A pair of these plates, 3 mm apart within 9.5 mm of depth, forms the cam that squeezes a coil spring and then throws a switch's contacts; it turns 106° clockwise on a 13.9 mm shaft. From the shaft's axis, seen from the front at OFF with angles counterclockwise from the right, each plate holds pins of 5.5 mm at 30 mm and 41°, 7 mm at 17 mm and 300°, 10 mm at 30 mm and 300°, and 4 mm at 15.5 mm and 230°; the spring's flat seat rubs on the pair 6.5 mm from the first pin's centre with up to 985 N. Fixed 8 mm posts stand 20 mm above the axis and 43.5 mm below it, 17 mm to each side, a foreign 4 mm pin passes the 230° pin at 22.5 mm radius, the 10 mm pin may take 1,470 N, and 40,000 plates are needed a year.

The plate is a hub with three arms, each just large enough for its pins. The hub is 26 mm across, which leaves 6 mm round the bore and passes inside the upper post.

The spring arm ends in an arc of 6.5 mm radius about its pin. The flat seat therefore stays at the same distance from the pin however the cam stands. The arm for the two drive pins ends 19 mm wide, with 4.4 mm of steel round the larger hole, and reaches 39.5 mm, inside the lower posts. The small ear ends at 20.25 mm, 0.25 mm short of the passing pin.

Both plates have the same outline, so one tool pierces and blanks them from 3 mm strip. On the shaft the spring presses with only 985 / (2 x 3 x 13.9) = 12 MPa, but bore and tip rub at every operation. 16MnCr5 is case hardened for that and keeps a tough core for the blows.

The model, in CadQuery:

```python
"""Cam plate. One arm bears the drive spring, one the catch pin and drive pin, and an ear the pin for the return spring."""

import math
import cadquery as cq

CAM_THROW = 106
DRIVE_ANGLE = 300
SHAFT_D = 13.9
CAM_T, CAM_R, CAM_DROOP, CAM_HUB_D, CAM_TIP_D, CATCH_R, DRIVE_R, DRIVE_TIP_D = 3, 30, 12, 26, 13, 17, 30, 19
DRIVE_PIN_D = 11
CATCH_PIN_D = 8
GUIDE_PIN_D = 6.5
PIN_STEP = 1
RETURN_ANGLE = 230
RETURN_PIN_D = 4
EAR_D = 9.5
CAM_EAR_R = 15.5


def polar(r, angle):
    return r * math.cos(math.radians(angle)), r * math.sin(math.radians(angle))


CAM_ANGLE = CAM_THROW / 2 - CAM_DROOP
SPRING_PIN = polar(CAM_R, CAM_ANGLE)
CAM_EAR = polar(CAM_EAR_R, RETURN_ANGLE)


def cam_arm(length, angle, tip_d):
    flank = math.degrees(math.acos((CAM_HUB_D - tip_d) / 2 / length))
    hub_x, hub_y = polar(CAM_HUB_D / 2, flank)
    x, y = polar(tip_d / 2, flank)
    return (
        cq.Workplane("XY")
        .moveTo(hub_x, hub_y)
        .lineTo(length + x, y)
        .threePointArc((length + tip_d / 2, 0), (length + x, -y))
        .lineTo(hub_x, -hub_y)
        .close()
        .extrude(CAM_T)
        .rotate((0, 0, 0), (0, 0, 1), angle)
    )


cam = (
    cq.Workplane("XY")
    .circle(CAM_HUB_D / 2)
    .extrude(CAM_T)
    .union(cam_arm(CAM_R, CAM_ANGLE, CAM_TIP_D))
    .union(cam_arm(DRIVE_R, DRIVE_ANGLE, DRIVE_TIP_D))
    .union(cam_arm(CAM_EAR_R, RETURN_ANGLE, EAR_D))
)

cam = (
    cam.faces(">Z")
    .workplane(origin=(0, 0, 0))
    .hole(SHAFT_D + 0.15)
    .pushPoints([SPRING_PIN])
    .hole(GUIDE_PIN_D - PIN_STEP + 0.1)
    .pushPoints([CAM_EAR])
    .hole(RETURN_PIN_D)
    .pushPoints([polar(CATCH_R, DRIVE_ANGLE)])
    .hole(CATCH_PIN_D - PIN_STEP + 0.1)
    .pushPoints([polar(DRIVE_R, DRIVE_ANGLE)])
    .hole(DRIVE_PIN_D - PIN_STEP + 0.1)
)

result = cam
```
